This slide carries a grinder's table, about 35 kg plus 60 N of cut, across the base in abrasive dust, oiled daily. Datums: its front face (x), the cross screw (y), the flat ways (z).

Below is a 60 degree dovetail, 110 wide on top, 18 high, with ways from x = 7 to 219; the slide moves 150 forward and 5 back. A gib, 6 wide, fits on the -y side. A fixed nut 24 wide reaches z = 23. Four rail carriages, 34 wide and tapped M4 at 26 x 26 in their feet, stand at z = 39, x = 122 and 172, y = -34 and 78. A 12 mm shaft at y = 104, z = 28 runs in 16 x 20 bushes and carries a pinion, with 54 mm teeth from x = 200 to 215 and a 26 mm hub on to 226. The screw's front plate takes M8 at y = ±72 and 6 mm dowels at y = ±53, all at z = 29. A felt wiper closes the rear, and a rubber apron hangs behind it on M4 at y = -70, -5 and 60, z = 30. The table's centre stop stands on top, on an M8 at x = 84, y = -5. An M8 lever at x = 151, z = 10 locks the slide through the gib. Yearly need: 300.

Grey iron GJL-300 slides well on iron ways and damps grinding. At 300 a year it is sand-cast, stress-relieved, milled and scraped.

The body is 302 long, so 137 mm still bears on the ways at full reach. It is 39 high: 20 mm of iron remains over the dovetail and 14 over the tunnel, 32 x 25, that clears the nut.

The lock falls short at full reach: its lever then stands at x = 1, 6 mm in front of the ways, and bends the gib over their end. The lever's hole, and its dimple in the gib, must move to x = 162. As drawn, the slide should be locked only up to 140 forward.

The carriages are tapped in their feet, so their screws come from below through deep counterbores that leave a 12 mm grip. A rib 3 high between the two rows gives each row an edge to be pushed against, which sets them parallel.

One rear corner is cut away from x = 194 and y = 75. The pinion reaches lower than the slide's top, and this leaves at least 1 mm beside its teeth.

Drilled galleries lead oil to zigzag grooves in the flat ways, to the gib and to the screw. An 8 mm rebate at the rear seats the wiper.

The model, in build123d:

```python
"""Saddle. Its sole is z = 0. The brief's other datums lie at x = -167 (the front face) and y = -16 (the cross screw)."""

from math import cos, radians, sin, tan
from build123d import *

X, Y, Z = Vector(1, 0, 0), Vector(0, 1, 0), Vector(0, 0, 1)
ORIGIN = (0, 0, 0)
CUT = Mode.SUBTRACT
FIT = 0.04  # running clearance, off the shaft
DRAFT = 1.5
LEAD_IN = 0.8
PITCH = {3: 0.5, 4: 0.7, 5: 0.8, 6: 1, 8: 1.25, 10: 1.5, 12: 1.75, 16: 2}
CLEARANCE = {2.5: 2.9, 3: 3.4, 4: 4.5, 5: 5.5, 6: 6.6, 8: 9, 10: 11, 12: 13}
COUNTERBORE = {4: 8, 5: 9.5, 6: 11, 8: 14}
OILER = (8, 10)
OIL_HOLE = 4
WAY_Z = 101
DOVETAIL_W, DOVETAIL_H, DOVETAIL_ANGLE, DOVETAIL_LAND = 110, 18, 60, 1.5
SADDLE_X, SADDLE_Y, SADDLE_H = (-167, 135), (-101.5, 101.5), 39
SADDLE_STEP = (27, 59)  # the corner that is cut away for the pinion
SADDLE_TOP = WAY_Z + SADDLE_H
CROSS_Y, CROSS_Z = -16, 111
GIB_T = 6
GIB_SCREW_X = [-133 + 78 * k for k in range(4)]
SADDLE_LOCK_X = -16
TOP_OILER = (-82, -93)
OIL_X, OIL_FAR_Y, GALLERY_Z, GALLERY_D, GALLERY_PLUG = 5, 50, 20, 5, 11  # where oil reaches the ways
SCREW_OIL_X, SCREW_OIL_Z, SCREW_OIL_LEAN = -70, 12, 10  # this drilling passes under the traverse shaft and over the dovetail
OIL_GROOVE, OIL_GROOVE_X, OIL_GROOVE_SWING = 1, [OIL_X + 12 * k for k in range(-1, 4)], 14  # the length that never leaves the base's ways
WIPER_Y = (-93, 59)
WIPER_H = 26
WIPER_REBATE = 8
WIPER_SCREWS = [(-84, 13), (49, 13)]
TUNNEL = (32, 25)  # room for the cross nut under the saddle
PLATE_SCREW_Y = (-88, 56)
PLATE_DOWEL_Y = (-69, 37)
PLATE_SCREW_Z = 130
DOWEL_HOLE = (5.985, 12)
APRON_SCREW_Z = 131
APRON_SCREW_Y = (-86, -21, 44)
GUIDE_H = 28  # profile rail 15 with square carriages
TABLE_Z = SADDLE_TOP + GUIDE_H
RAIL_X = (-45, 5)
CARRIAGE_Y = (-50, 62)
CARRIAGE_W = 34
CARRIAGE_HOLES = 26
CARRIAGE_GRIP = 12
DATUM_X, DATUM_Y, DATUM_H = (RAIL_X[0] + CARRIAGE_W / 2, RAIL_X[1] - CARRIAGE_W / 2), (-72, 84), 3  # all four carriages are pushed against this rib
MODULE = 1.5
PINION_TEETH = 34
PINION_R = MODULE * PINION_TEETH / 2
RACK_SIDE = 15
TRAVERSE_Y = 88
TRAVERSE_Z = TABLE_Z - RACK_SIDE + MODULE - PINION_R
BUSH_D = 16
BUSH_LEAD = 1.2
STOP_AT = (-83, -21)


def mid(span):
    return (span[0] + span[1]) / 2


def length(span):
    return span[1] - span[0]


def about(size, centre=0):
    return centre - size / 2, centre + size / 2


def polar(radius, angle):
    return radius * cos(radians(angle)), radius * sin(radians(angle))


def corners(width, height):
    return [(x, y) for x in about(width) for y in about(height)]


def aim(at, way, across=None):
    """A place whose z points along way, and whose x along across."""
    return Plane(Vector(at), x_dir=across, z_dir=way).location


def block(x, y, z, mode=Mode.ADD):
    with Locations((mid(x), mid(y), mid(z))):
        Box(length(x), length(y), length(z), mode=mode)


def boss(d, places, way, height, mode=Mode.ADD):
    with Locations(*[aim(at, way) for at in places]):
        Cylinder(d / 2, height, align=(Align.CENTER, Align.CENTER, Align.MIN), mode=mode)


def drill(d, places, way, depth):
    boss(d, places, way, depth, CUT)


def tap(d, places, way, depth):
    """Blind threads, with two pitches of core hole under them."""
    drill(d, places, way, depth)
    drill(round(d - PITCH[d], 1), places, way, depth + 2 * PITCH[d])


def counterbore(d, places, way, sink, through):
    drill(CLEARANCE[d], places, way, through)
    drill(COUNTERBORE[d], places, way, sink)


def lead_in(d, at, way, width=LEAD_IN):
    """The chamfer at a bore's mouth."""
    cone(d + 2 * width, [at], way, 2 * width, 45, CUT)


def outline(points, plane=Plane.XY):
    """A face through the corners; a third number rounds that corner."""
    with BuildSketch(plane) as sketch:
        with BuildLine():
            Polyline(*[point[:2] for point in points], close=True)
        make_face()
        for u, v, radius in (point for point in points if any(point[2:])):
            fillet(sketch.vertices().sort_by_distance((u, v, 0))[0], radius)
    return sketch.sketch


def prism(points, way, span, mode=Mode.ADD):
    """A section run along an axis: (y, z) along X, (x, z) along Y, (x, y) along Z."""
    plane = Plane.YZ.offset(span[0]) if way == X else Plane.XZ.offset(-span[0]) if way == Y else Plane.XY.offset(span[0])
    extrude(outline(points, plane), length(span), dir=way, mode=mode)


def cone(d, places, way, height, draft=DRAFT, mode=Mode.ADD):
    """A cast boss that narrows along way."""
    with Locations(*[aim(at, way) for at in places]):
        Cone(d / 2, d / 2 - height * tan(radians(draft)), height, align=(Align.CENTER, Align.CENTER, Align.MIN), mode=mode)


def level_edges(builder, height, axis=Axis.Z):
    """The edges that lie flat at that height."""
    return builder.edges().filter_by(Plane(ORIGIN, z_dir=axis.direction)).filter_by_position(axis, height - 0.01, height + 0.01)


def vee_groove(start, end):
    """An oil groove in a face at z = 0."""
    way = Vector(end) - Vector(start)
    section = outline([(0, -OIL_GROOVE), (OIL_GROOVE, 0), (0, OIL_GROOVE)], Plane(Vector(start), x_dir=Z, z_dir=way))
    extrude(section, way.length, dir=way.normalized(), mode=CUT)


def flank(height):
    """Half the dovetail's width, at a height above the flat ways."""
    return DOVETAIL_W / 2 - (DOVETAIL_H - height) / tan(radians(DOVETAIL_ANGLE))


def carriage_screw_places():
    return [(x + u, y + v) for x in RAIL_X for y in CARRIAGE_Y for u, v in corners(CARRIAGE_HOLES, CARRIAGE_HOLES)]


SADDLE_PLAN = [(SADDLE_X[0], SADDLE_Y[0]), (SADDLE_X[1], SADDLE_Y[0]), (SADDLE_X[1], SADDLE_STEP[1]), (*SADDLE_STEP, 10), (SADDLE_STEP[0], SADDLE_Y[1]), (SADDLE_X[0], SADDLE_Y[1])]
SADDLE_ROOF = DOVETAIL_H + 1
BUSH_MOUTHS = [((x, TRAVERSE_Y, TRAVERSE_Z - WAY_Z), way) for x, way in ((SADDLE_X[0], X), (SADDLE_STEP[0], -X))]
REBATE_PLAN = [(SADDLE_X[1] + 7, WIPER_Y[0] - 5), (SADDLE_X[1] - WIPER_REBATE, WIPER_Y[0] - 5, 5), (SADDLE_X[1] - WIPER_REBATE, WIPER_Y[1] + 7)]


def saddle_gap(height):
    """Both flanks of the saddle's dovetail at a height, with room for the gib."""
    return CROSS_Y - flank(height) - GIB_T - 0.3, CROSS_Y + flank(height) + FIT / 2


OIL_FEEDS = [(OIL_X, TOP_OILER[1]), (OIL_X, OIL_FAR_Y)]
GALLERY_MOUTH = Vector(SADDLE_X[0], TOP_OILER[1], GALLERY_Z)
GALLERY_L = OIL_X - SADDLE_X[0] + OIL_HOLE
FAR_OILER = Vector(OIL_X, SADDLE_Y[1], CROSS_Z - WAY_Z)
GIB_OIL_AT = (OIL_X, saddle_gap(FAR_OILER.Z)[0])
SCREW_OILER, SCREW_OIL_WAY = Vector(SCREW_OIL_X, SADDLE_Y[1] - 1, SCREW_OIL_Z), Vector(0, *polar(1, 180 - SCREW_OIL_LEAN))
SCREW_OIL_L = (CROSS_Y - SCREW_OILER.Y) / SCREW_OIL_WAY.Y
DRIP_AT = SCREW_OILER + SCREW_OIL_WAY * SCREW_OIL_L


def oil_groove(feed):
    """A zigzag along a flat way, through its feed hole."""
    inward = OIL_GROOVE_SWING if feed[1] < CROSS_Y else -OIL_GROOVE_SWING
    return [(x, feed[1] + inward * (k % 2)) for k, x in enumerate(OIL_GROOVE_X, 1)]


rebate, lip, roof = SADDLE_X[1] - WIPER_REBATE, saddle_gap(DOVETAIL_LAND), saddle_gap(SADDLE_ROOF)
with BuildPart() as saddle:
    prism(SADDLE_PLAN, Z, (0, SADDLE_H))
    chamfer(level_edges(saddle, SADDLE_H), 1)
    block(DATUM_X, DATUM_Y, (SADDLE_H, SADDLE_H + DATUM_H))
    prism([(lip[0], 0), (lip[1], 0), (lip[1], DOVETAIL_LAND), (roof[1], SADDLE_ROOF), (roof[0], SADDLE_ROOF), (lip[0], DOVETAIL_LAND)], X, SADDLE_X, CUT)
    block(SADDLE_X, about(TUNNEL[0], CROSS_Y), (0, TUNNEL[1]), CUT)
    drill(8, [(x, SADDLE_Y[0], CROSS_Z - WAY_Z) for x in GIB_SCREW_X + [SADDLE_LOCK_X]], Y, 35)
    counterbore(4, carriage_screw_places(), Z, SADDLE_H - CARRIAGE_GRIP, SADDLE_H)
    drill(BUSH_D, [BUSH_MOUTHS[0][0]], X, SADDLE_STEP[0] - SADDLE_X[0])
    for at, way in BUSH_MOUTHS:
        lead_in(BUSH_D, at, way, BUSH_LEAD)
    tap(8, [(SADDLE_X[0], y, PLATE_SCREW_Z - WAY_Z) for y in PLATE_SCREW_Y], X, 17)
    drill(DOWEL_HOLE[0], [(SADDLE_X[0], y, PLATE_SCREW_Z - WAY_Z) for y in PLATE_DOWEL_Y], X, DOWEL_HOLE[1])
    drill(8, [STOP_AT], Z, SADDLE_H)
    # the wiper's rebate and the apron's screws
    prism(REBATE_PLAN + [(REBATE_PLAN[0][0], REBATE_PLAN[-1][1])], Z, (0, WIPER_H), CUT)
    tap(4, [(rebate, *at) for at in WIPER_SCREWS] + [(SADDLE_X[1], y, APRON_SCREW_Z - WAY_Z) for y in APRON_SCREW_Y], -X, 10)
    # the top oiler feeds the near way and the gib through a plugged gallery
    drill(OILER[0], [(*TOP_OILER, SADDLE_H)], -Z, OILER[1] + 2)
    drill(OIL_HOLE, [(*TOP_OILER, GALLERY_Z)], Z, SADDLE_H)
    drill(GALLERY_D, [GALLERY_MOUTH], X, GALLERY_L)
    drill(6, [GALLERY_MOUTH], X, GALLERY_PLUG)
    vee_groove(OIL_FEEDS[0], GIB_OIL_AT)
    drill(OIL_HOLE, [GIB_OIL_AT], Z, DOVETAIL_H - 2)
    # two oilers in the far side feed the far way with its flank, and a drip hole over the cross screw
    drill(OILER[0], [FAR_OILER], -Y, OILER[1] + 2)
    drill(GALLERY_D, [FAR_OILER], -Y, FAR_OILER.Y - lip[1])
    drill(OILER[0], [SCREW_OILER - SCREW_OIL_WAY * 2], SCREW_OIL_WAY, OILER[1] + 3)
    drill(GALLERY_D, [SCREW_OILER], SCREW_OIL_WAY, SCREW_OIL_L + OIL_HOLE)
    drill(OIL_HOLE, [DRIP_AT], -Z, DRIP_AT.Z)
    for feed, top in zip(OIL_FEEDS, (GALLERY_Z, FAR_OILER.Z)):
        path = oil_groove(feed)
        for start, end in zip(path, path[1:]):
            vee_groove(start, end)
        drill(3 * OIL_GROOVE, path, Z, 1.5 * OIL_GROOVE)
        drill(OIL_HOLE, [feed], Z, top)

result = saddle.part
```
